A fitter sets the drag of a window stay with this screw, using a common screwdriver. Heights are from the nylon pad that its end presses on, which has a round recess 5.4 mm wide. The screw runs in a stainless plate, tapped M5 x 0.5 from 0.6 to 2.1 mm. Above that it stands in a 5.4 mm hole in a plastic slider, whose top is at 4.0 mm. A steel link sweeps over the hole at 4.6 mm.

It presses with up to 250 N and must not cut into the pad. It must stay below the slider's top when set, and still clear the link after being slackened by one turn. It is exposed to rain. We need 200,000 a year.

A headless screw is the only kind that fits under the link. At 3.8 mm long it ends 0.2 mm below the slider's top, and it can be backed out 1.6 turns before it meets the link.

I make it of brass C260, which doesn't rust and won't gall in a stainless thread as a stainless screw can. It is headed from wire, slotted and thread rolled. The slot is 0.8 mm wide and 1.2 mm deep.

The end is flat, with a 0.25 mm chamfer. That leaves a face 4.5 mm across, and 250 N on it presses the nylon with 16 MPa.

The part in CadQuery (millimetres):

```python
"""Friction screw. M5 x 0.5 slotted grub screw, from its flat point; the short link still passes over it when it is slackened by more than a turn."""

import cadquery as cq

SCREW_D = 5
SCREW_PITCH = 0.5
SCREW_L = 3.8
SCREW_SLOT = (0.8, 1.2)

screw = (
    cq.Workplane("XY")
    .circle(SCREW_D / 2)
    .extrude(SCREW_L)
    .edges("%CIRCLE")
    .chamfer(SCREW_PITCH / 2)
    .faces(">Z")
    .workplane()
    .rect(2 * SCREW_D, SCREW_SLOT[0])
    .cutBlind(-SCREW_SLOT[1])
)

result = screw
```
